Base plate of a four-wheel indoor teaching robot. Datum: plate centre and top face, x to the rear, in mm.

- Four gearboxes stand on it: axles at x ±58, 11.25 up; |y| 29.7 to 48.5.
- Wheels 67 across run free at |y| 55.3 to 81.3.
- At x ±37.5, brackets 10 wide and up to 3.6 thick pass it against both gearbox sides. Their 17 wide heads pull up from below. Inboard of each inner bracket, a nut's corner dips 0.7 in.
- Encoder discs, 26 across, turn at |y| 20.7 to 23.5, each in a fork sensor 14 x 6.4.
- M3 screws: posts at (±112, ±60.5) and (0, ±57); battery holder at (118, ±15.6).
- Rocker switch from below at x 72.5: cut-out 13.7 x 8.5, panel 2.
- Plugs 5.2 x 3.8 pass at (0, ±22.3).
- Free places for M3 screws.
- 100 N on the middle.
- 2,000 a year.

A flat plate with many openings, at 2,000 a year, suits laser cutting, here from papered acrylic.

The hand's 100 N reaches the floor at the wheels' mid-planes, 68.3 mm from the centreline: 50 x 68.3 = 3,415 N mm. Over the 99 mm of solid plate between the axles, 3 mm sheet sees 23 MPa. The plate is to be load tested, because holes raise that locally.

The waist ends at |y| 51.5, flush with the outer brackets and 3.8 mm from the tyres. Inner brackets get closed slots, 13 x 3.75 mm. Outer ones get edge notches, so they go in from the side. A small pocket takes each nut's corner and stops it turning.

Each disc and sensor share a cross-shaped opening. Most inside corners have 1 mm radii against cracks. The switch needs a 2 mm panel, so a 15.8 x 11.3 mm rebate is routed 1 mm deep from below. The holder's screws use a long slot, 3.5 mm wide, that also serves as a free fixing place.

CAD program (CadQuery, mm):

```python
"""Deck. Here z = 0 is the underside, and the top face lies at z = 3."""

import math
import cadquery as cq

M3_HOLE = 3.2
AXLE_X = 58  # half the wheelbase
GEARBOX_Y = 29.7  # inboard face of the gearboxes
BOX_T = 18.8
MOUNT_X = -20.5
STUB_L = 9
DISC_T = 2.8
SHEET = 3
SHEET_SCATTER = 0.6  # cast sheet with its paper may be this much thicker or thinner
SLOT_PLAY = 0.3
OPENING_R = 1  # acrylic cracks from a sharp inside corner
DECK_X, DECK_Y = 130.5, 75.5  # half length and half width
WAIST_Y = GEARBOX_Y + BOX_T + SHEET
BOW_X, BOW_Y, HORN_X, RECESS_X, TAB_X, DECK_CORNER = 123.2, 50, 96.5, 95.3, 17.2, 2
BUMPER_SLOT_X, BUMPER_SLOT_L, BUMPER_SLOT_W = 118, 63, 3.5
SLANT_SLOT_AT, SLANT_SLOT_L, SLANT_SLOT_ANGLE = (110, 51), 26.5, 120
BIG_HOLE_X, BIG_HOLE_D, CENTRE_HOLE_D = 97.5, 20, 5
WINDOW_X, WINDOW_Y, WINDOW_PITCH, WINDOW = 94.5, 17.3, 8.4, (9, 4.4)
FRONT_WINDOWS, REAR_WINDOWS = 4, 3
WIRE_WINDOW_Y, SIDE_SLOT_Y, SIDE_SLOT = 22.3, 48.5, (15, 5)
DISC_WINDOW, SENSOR_WINDOW = (20.5, 7.6), (7.6, 14.5)  # takes a fork sensor with a 5 mm gap, up to 14 x 6.4 outside
SWITCH_X, SWITCH_CUT, SWITCH_CUT_R = 72.5, (13.7, 8.5), 0.5  # cut-out of a 15 x 10.5 rocker switch in a 2 mm panel
SWITCH_PANEL, SWITCH_REBATE, REBATE_R = 2, (15.8, 11.3), 1.5  # the underside is routed down to what the switch snaps into
WIRE_HOLE, SENSOR_HOLE_Y = (73, 18.5), 11.7
HOLES_ALL_QUARTERS = {3: [(126, 7.3), (118, 47.5)], 3.6: [(100, 51)], 4: [(7, 70.7), (AXLE_X, SENSOR_HOLE_Y), WIRE_HOLE]}
HOLES_BOTH_SIDES = {3: [(-106, 15), (84, 45.5), (89, 45.5)], 3.6: [(-111.5, 18.5), (-85.5, 44.5)], 4: [(-84, 5.2), (-36.8, 5)]}
HOLES_SINGLE = {3: [(-39, 18.5)], 4: [(-AXLE_X, 0), (AXLE_X, 0), (-32.5, 0), (-25.8, 0)]}
BRACKET_X = AXLE_X + MOUNT_X
BRACKET_W = 10
BRACKET_SLOT = 13
NUT_POCKET = (2.8, 3.5)  # takes a corner of the lower nut, and keeps it from turning
POSTS = [(x, y) for x in (-112, 112) for y in (-60.5, 60.5)] + [(0, -57), (0, 57)]


def rounded_rect(length, width, radius=OPENING_R, angle=0):
    return cq.Sketch().rect(length, width, angle=angle).vertices().fillet(radius)


def both_sides(places):
    return [(x, side * y) for x, y in places for side in (1, -1)]


def deck_quarter():
    """The rear right quarter of the plate, without openings."""
    sagitta = DECK_X - BOW_X
    bow_r = (BOW_Y**2 + sagitta**2) / (2 * sagitta)
    half_angle = math.asin(BOW_Y / bow_r) / 2
    bow_mid = (DECK_X - bow_r * (1 - math.cos(half_angle)), bow_r * math.sin(half_angle))

    quarter = (
        cq.Workplane("XY")
        .moveTo(0, 0)
        .lineTo(DECK_X, 0)
        .threePointArc(bow_mid, (BOW_X, BOW_Y))
        .tangentArcPoint((HORN_X, DECK_Y), relative=False)
        .lineTo(RECESS_X, WAIST_Y)
        .lineTo(TAB_X, WAIST_Y)
        .lineTo(TAB_X, DECK_Y)
        .lineTo(0, DECK_Y)
        .close()
        .extrude(SHEET)
    )
    for corner_x, radius in ((TAB_X, DECK_CORNER), (HORN_X, DECK_CORNER / 2), (RECESS_X, OPENING_R)):
        quarter = (
            quarter.edges("|Z")
            .filter(lambda e: math.isclose(e.Center().x, corner_x, abs_tol=0.01))
            .fillet(radius)
        )
    return quarter


def drive_openings():
    """What the rear right drive needs of the deck."""
    notch = BRACKET_W + SLOT_PLAY
    floor = WAIST_Y - SHEET - SLOT_PLAY / 2
    slot_w = SHEET + SHEET_SCATTER + SLOT_PLAY / 2

    sensor = (
        cq.Workplane("XY")
        .center(AXLE_X, GEARBOX_Y - SENSOR_WINDOW[1] / 2)
        .rect(*SENSOR_WINDOW)
        .extrude(SHEET)
    )
    windows = (
        cq.Workplane("XY")
        .center(AXLE_X, GEARBOX_Y - STUB_L + DISC_T / 2)
        .rect(*DISC_WINDOW)
        .extrude(SHEET)
        .union(sensor)
        .edges("|Z")
        .fillet(OPENING_R)
    )
    # slot of the inner bracket
    slot = (
        cq.Workplane("XY")
        .pushPoints([(BRACKET_X, GEARBOX_Y + SLOT_PLAY / 2 - slot_w / 2)])
        .placeSketch(rounded_rect(BRACKET_SLOT, slot_w))
        .extrude(SHEET)
    )
    pocket = (
        cq.Workplane("XY")
        .pushPoints([(BRACKET_X, GEARBOX_Y - SHEET - NUT_POCKET[1] / 2 + OPENING_R / 2)])
        .placeSketch(rounded_rect(NUT_POCKET[0], NUT_POCKET[1] + OPENING_R))
        .extrude(SHEET)
    )
    # notch of the outer bracket, relieved at both corners
    outer_notch = (
        cq.Workplane("XY")
        .center(BRACKET_X, floor)
        .moveTo(-notch / 2, 2 * SHEET)
        .lineTo(-notch / 2, 0)
        .threePointArc((-notch / 2 + OPENING_R, -OPENING_R), (-notch / 2 + 2 * OPENING_R, 0))
        .lineTo(notch / 2 - 2 * OPENING_R, 0)
        .threePointArc((notch / 2 - OPENING_R, -OPENING_R), (notch / 2, 0))
        .lineTo(notch / 2, 2 * SHEET)
        .close()
        .extrude(SHEET)
    )
    return windows.union(slot).union(pocket).union(outer_notch)


# what all four quarters share
deck = (
    deck_quarter()
    .cut(drive_openings())
    .pushPoints([SLANT_SLOT_AT])
    .placeSketch(rounded_rect(SLANT_SLOT_L, BUMPER_SLOT_W, angle=SLANT_SLOT_ANGLE))
    .cutBlind(SHEET)
)
for diameter, places in HOLES_ALL_QUARTERS.items():
    deck = deck.pushPoints(places).circle(diameter / 2).cutBlind(SHEET)
deck = deck.mirror("XZ", union=True).mirror("YZ", union=True)

# what front and rear share
deck = (
    deck.pushPoints([(-BUMPER_SLOT_X, 0), (BUMPER_SLOT_X, 0)])
    .placeSketch(rounded_rect(BUMPER_SLOT_W, BUMPER_SLOT_L))
    .cutBlind(SHEET)
    .pushPoints([(-BIG_HOLE_X, 0), (BIG_HOLE_X, 0)])
    .circle(BIG_HOLE_D / 2)
    .cutBlind(SHEET)
)

# what left and right share
windows = [(0, WIRE_WINDOW_Y)]
for x, count in ((-WINDOW_X, FRONT_WINDOWS), (WINDOW_X, REAR_WINDOWS)):
    windows += [(x, WINDOW_Y + k * WINDOW_PITCH) for k in range(count)]
deck = (
    deck.pushPoints(both_sides(windows))
    .placeSketch(rounded_rect(*WINDOW))
    .cutBlind(SHEET)
    .pushPoints(both_sides([(0, SIDE_SLOT_Y)]))
    .placeSketch(rounded_rect(*SIDE_SLOT))
    .cutBlind(SHEET)
)
for diameter, places in HOLES_BOTH_SIDES.items():
    deck = deck.pushPoints(both_sides(places)).circle(diameter / 2).cutBlind(SHEET)

# single openings
for diameter, places in {**HOLES_SINGLE, M3_HOLE: POSTS, CENTRE_HOLE_D: [(0, 0)]}.items():
    deck = deck.pushPoints(places).circle(diameter / 2).cutBlind(SHEET)
deck = (
    deck.pushPoints([(SWITCH_X, 0)])
    .placeSketch(rounded_rect(*SWITCH_CUT, SWITCH_CUT_R))
    .cutBlind(SHEET)
    # a second place for the switch, once the underside is routed to 2 mm there too
    .pushPoints([(-SWITCH_X, 0)])
    .placeSketch(rounded_rect(*SWITCH_CUT, SWITCH_CUT_R, angle=90))
    .cutBlind(SHEET)
    .pushPoints([(SWITCH_X, 0)])
    .placeSketch(rounded_rect(*SWITCH_REBATE, REBATE_R))
    .cutBlind(SHEET - SWITCH_PANEL)
)

result = deck
```
